An electric motor, 50 mm across, has to be fixed to the front of a model aircraft's plywood firewall. Measured from the shaft's axis, the motor's rear face has four M3 threads, 7 mm deep, on a 30 mm circle, and the firewall has four M3 nuts on a 66 mm circle; both sets lie at 45° to the vertical. A 10 mm collar on the shaft turns with it and stands 3.5 mm behind the motor's face. The firewall has a 13 mm hole on the same axis. The motor pulls forward with 45 N and twists with up to 1.4 N m. It must come off from the front with a hex key. Two mounts a year are enough.

The two bolt circles share the same four directions, so the lightest link between them is a flat cross. It is laser-cut from 3 mm 6061-T6 sheet, with arms 13 mm wide.

Motor screws go in from behind and are countersunk, so the plate lies flat on the firewall. An M3 × 8 screw then reaches 5 mm into the motor. The outer screws sit 33 mm from the axis, and their heads clear the motor's side by about 5 mm, so a key reaches them from the front.

Thrust puts 11 N on each arm with a lever of 18 mm to the motor screw. At that countersink only 6.3 mm of width is left, and 200 N mm over 9.4 mm³ is 21 MPa, which is low for this alloy. The 12 mm centre hole gives the turning collar 1 mm all round, and the collar's last 0.5 mm turns in the firewall's hole. Tumbling takes off the burrs.

CAD program (CadQuery, mm):

```python
"""Cross mount."""

import math
import cadquery as cq

MOTOR_PCD, CROSS_PCD, CROSS_T = 30, 66, 3


def sin(angle):
    return math.sin(math.radians(angle))


def cos(angle):
    return math.cos(math.radians(angle))


def both(half):
    return -half, half


CROSS_HOLES = [(CROSS_PCD / 2 * cos(a), CROSS_PCD / 2 * sin(a)) for a in (45, 135, 225, 315)]
MOTOR_HOLES = [(MOTOR_PCD / 2 * cos(a), MOTOR_PCD / 2 * sin(a)) for a in (45, 135, 225, 315)]

mount = cq.Workplane("XY").circle(13).extrude(CROSS_T)
for angle in both(45):
    mount = mount.union(
        cq.Workplane("XY").slot2D(CROSS_PCD + 13, 13, angle).extrude(CROSS_T)
    )

mount = (
    mount.faces(">Z").workplane(origin=(0, 0, 0))
    .hole(2 * 6)
    .pushPoints(CROSS_HOLES)
    .hole(2 * 1.7)
    .faces("<Z").workplane(origin=(0, 0, 0))
    .pushPoints(MOTOR_HOLES)
    .cskHole(2 * 1.7, 2 * 3.36, 90)
)

result = mount
```
